- One link of an endless metal track for a small robot, hinged to identical links on 1.4 mm pins.
- Pins: a 1.6 mm knurl, 3 mm long under the head, holds each pin in the outermost knuckle of its own link.
- Datum: its own pin; x toward the next pin, y from the track's middle, z toward the wheels.
- Sprocket: 20 teeth on two 2 mm discs centred at y = ±12.5, for a pitch of 7.5 mm under pull. The teeth push on the hinges and reach about 2.8 mm past the line of the pins.
- Wheels: 48 mm across, two 2 mm discs whose inner faces lie at y = ±8.5. They must keep the track from walking off sideways. Between them, everything inside 12.5 mm radius is taken.
- Room for the track: 50 mm wide.
- Pull: 50 N at stall. Ground: carpet, paving and door thresholds, with a 9.5 kg vehicle.
- A link must be replaceable by hand.
- 328,000 a year, at low cost.

At 328,000 a year the link must leave its tool nearly finished. Hot-chamber zinc fills a 1.1 mm plate and lets slides core the 1.5 mm pin holes from both sides, so nothing is drilled. The die parts on the plane of the pins, with 2° of draft on the outline; tumbling cleans the edges. A grouser and ribs that stood only 0.1 mm from the knuckles would leave grooves so narrow that the die's edge would soon chip there. So the grouser stands 0.8 mm behind the feet of its own knuckles, and the four outer ribs run on under the next ones; the middle rib ends at the hinge. Sharp corners start cracks in the zinc, so grouser and ribs meet the plate in 0.3 mm radii, which the model shows as two flats each. Their roots stay sharp only beside the hinges and tooth openings, where there is no room, and under the knuckles, where the metal is thick. The feet of the knuckles and horns, and the upright corners between ribs and grouser, are still drawn sharp; they too need 0.3 mm radii, where there is room, before the tool is cut.

Nine knuckles interleave over 45 mm: five on the link's own pin, four on the next. The middle one is only a cap, open to the ground. Two openings 3.2 mm wide let the teeth through onto round barrels of 1.8 mm radius. The holes stand 7.45 mm apart, because the pin's 0.05 mm of play brings the pulled track to 7.5.

Two horns, 6 mm high, run between the wheel's discs with 0.5 mm to spare on each side. They lean slightly outward and taper to the tip. A grouser 3.2 mm below the pins grips the ground and steps round the tooth openings. Its ends slope up.

The model, in CadQuery:

```python
"""Track link."""

from math import radians, tan
import cadquery as cq

SHEET = 2
SPROCKET_GAP = 23
PITCH, LINK_W, KNUCKLE_R, TREAD_H = 7.5, 45, 1.8, 3.2
PLATE_T, HINGE_GAP, SIDE_GAP, DRAFT = 1.1, 0.3, 0.3, 2
KNUCKLE_STEPS = (4, 9.2, 15.8, 19.2)  # where the knuckles change from one pin to the other
TOOTH_WAY = 3.2
GROUSER_W, GROUSER_END, TREAD_DRAFT = 1.4, 4, 3.5
RIB_W, RIB_H, RIB_Y = 1.2, 2.4, (0, 5.5, 18.2)
DIE_EDGE = 0.8  # width of the die's steel between the knuckles' feet and the grouser
ROOT_R = 0.3  # where grouser and ribs meet the plate
ROOT_FLATS = ((ROOT_R, 22.5), (ROOT_R * tan(radians(22.5)), 67.5))  # height and slope of the two flats that stand for the radius
HORN_Y, HORN_BASE, HORN_TIP, HORN_H, HORN_LEAN = 6.6, (3, 2.8), (1.5, 1.3), 6, 0.3
PIN_D = 1.4
PIN_HOLE = 1.5
HOLE_PITCH = PITCH - (PIN_HOLE - PIN_D) / 2  # short by the next pin's play, so that the pulled track has the sprocket's pitch
CAP_GROOVE = 1.7
HOLE_LEAD = 0.25
RING_Y = (SPROCKET_GAP + SHEET) / 2
SPINE = (KNUCKLE_R + HINGE_GAP, PITCH - KNUCKLE_R - HINGE_GAP)


def both_sides(half):
    """A closed outline from the points of its +y half."""
    return [*half, *[(x, -y) for x, y in reversed(half)]]


def drafted(outline, heights, base, draft):
    """A prism on a square-cornered outline that narrows by the draft on either side of the height base."""
    corners = [cq.Vector(*p) for p in outline]
    ways_in = [cq.Vector(0, 0, 1).cross((b - a).normalized()) for a, b in zip(corners, corners[1:] + corners[:1])]
    turn = 1 if sum(a.cross(b).z for a, b in zip(corners, corners[1:] + corners[:1])) > 0 else -1
    rings = [[p + (ways_in[k - 1] + ways_in[k]) * (turn * abs(z - base) * tan(radians(draft))) + cq.Vector(0, 0, z) for k, p in enumerate(corners)] for z in heights]
    walls = [(low[k - 1], low[k], high[k], high[k - 1]) for low, high in zip(rings, rings[1:]) for k in range(len(corners))]
    faces = [cq.Face.makeFromWires(cq.Wire.makePolygon(loop, close=True)) for loop in (rings[0], *walls, rings[-1])]
    return cq.Solid.makeSolid(cq.Shell.makeShell(faces))


def link_plan():
    """Five knuckles on the link's own pin, four on the next, and two ways for the sprocket's teeth."""
    front, back, g = -KNUCKLE_R - 1, PITCH + KNUCKLE_R + 1, SIDE_GAP / 2
    a, b, c, d = KNUCKLE_STEPS
    near, far = RING_Y - TOOTH_WAY / 2, RING_Y + TOOTH_WAY / 2
    return both_sides([(front, a - g), (SPINE[0], a - g), (SPINE[0], b + g), (front, b + g), (front, c - g), (SPINE[0], c - g), (SPINE[0], d + g),
                       (front, d + g), (front, LINK_W / 2), (SPINE[1], LINK_W / 2), (SPINE[1], d - g), (back, d - g), (back, c + g), (SPINE[1], c + g),
                       (SPINE[1], far), (-KNUCKLE_R / 2, far), (-KNUCKLE_R / 2, near), (SPINE[1], near), (SPINE[1], b - g), (back, b - g), (back, a + g), (SPINE[1], a + g)])


def link_body():
    """The link without its holes, as the die's two halves form it; they part on the plane of the pins."""
    plate, x0 = KNUCKLE_R - PLATE_T, SPINE[0] + DIE_EDGE
    near, far, end = RING_Y - TOOTH_WAY / 2 - 0.1, RING_Y + TOOTH_WAY / 2 + 0.1, LINK_W / 2 - 0.5
    x1, jog, stub = x0 + GROUSER_W, KNUCKLE_R - 0.2, SPINE[1] - 0.1
    # the grouser steps round the ways of the teeth
    grouser = both_sides([(x0, near - RIB_W), (jog - GROUSER_W, near - RIB_W), (jog - GROUSER_W, far + RIB_W), (x0, far + RIB_W), (x0, end), (x1, end),
                          (x1, far + RIB_W), (stub, far + RIB_W), (stub, far), (jog, far), (jog, near), (stub, near), (stub, near - RIB_W), (x1, near - RIB_W)])
    # the ribs run on under the next pin; the link's plan cuts the middle one off at the hinge
    ribs = [[(x0 + GROUSER_W / 2, y - RIB_W / 2), (PITCH, y - RIB_W / 2), (PITCH, y + RIB_W / 2), (x0 + GROUSER_W / 2, y + RIB_W / 2)]
            for y in sorted({s * y for y in RIB_Y for s in (-1, 1)})]
    profile = (
        cq.Sketch()
        .push([(0, 0), (PITCH, 0)])
        .circle(KNUCKLE_R)
        .reset()
        .polygon([(0, 0), (KNUCKLE_R, 0), (SPINE[0], plate), (SPINE[1], plate), (PITCH - KNUCKLE_R, 0), (PITCH, 0), (PITCH, KNUCKLE_R), (0, KNUCKLE_R), (0, 0)])
        .clean()
    )
    body = cq.Workplane("XZ", origin=(0, LINK_W, 0)).placeSketch(profile).extrude(2 * LINK_W)
    for rib in ribs:
        body = body.union(drafted(rib, (-RIB_H, plate - ROOT_R, plate), plate - ROOT_R, TREAD_DRAFT))
    for outline in (grouser, *ribs):  # the roots, which the plan trims at the hinges and tooth openings
        for height, slope in ROOT_FLATS:
            body = body.union(drafted(outline, (plate - height, plate), plate - height, -slope))
    body = body.intersect(drafted(link_plan(), (-TREAD_H, 0, TREAD_H), 0, DRAFT))
    barrel = TOOTH_WAY + RIB_W
    for y in (-RING_Y, RING_Y):  # the barrels that the teeth push on
        body = body.union(cq.Workplane("XZ", origin=(0, y + barrel / 2, 0)).circle(KNUCKLE_R).extrude(barrel))
    # the middle knuckle is a cap over the pin, open to the ground
    body = body.cut(cq.Workplane("XY", origin=(-KNUCKLE_R / 2, 0, 0)).rect(3 * KNUCKLE_R, 2 * KNUCKLE_STEPS[0]).extrude(-KNUCKLE_R - 1))
    body = body.cut(cq.Workplane("XZ", origin=(0, KNUCKLE_STEPS[0], 0)).circle(CAP_GROOVE / 2).extrude(2 * KNUCKLE_STEPS[0]))
    body = body.union(drafted(grouser, (-TREAD_H, plate - ROOT_R, plate), plate - ROOT_R, TREAD_DRAFT))
    for s in (-1, 1):  # the grouser's ends slope up
        body = body.cut(
            cq.Workplane("YZ")
            .polyline([(s * (end - GROUSER_END), -TREAD_H), (s * LINK_W / 2, -TREAD_H), (s * LINK_W / 2, -KNUCKLE_R - 0.1)])
            .close()
            .extrude(PITCH)
        )
    horn_base = cq.Sketch().rect(*HORN_BASE).vertices().fillet(0.5).reset()
    horn_tip = cq.Sketch().rect(*HORN_TIP).vertices().fillet(0.5).reset()
    for s in (-1, 1):  # guide horns, which run between the wheel's discs
        body = body.union(
            cq.Workplane("XY", origin=(PITCH / 2, s * HORN_Y, KNUCKLE_R))
            .placeSketch(horn_base, horn_tip.moved(cq.Location(cq.Vector(0, s * HORN_LEAN, HORN_H))))
            .loft()
        )
    return body


PIN_BORES = ((0, LINK_W / 2), (HOLE_PITCH, KNUCKLE_STEPS[-1] - SIDE_GAP / 2))

link = link_body()
for x, mouth in PIN_BORES:
    for s in (-1, 1):
        link = (
            link.copyWorkplane(cq.Workplane(cq.Plane((x, s * mouth, 0), (s, 0, 0), (0, s, 0))))
            .pushPoints([(0, 0)])
            .cskHole(PIN_HOLE, PIN_HOLE + 2 * HOLE_LEAD, 90, depth=mouth)
        )

result = link
```
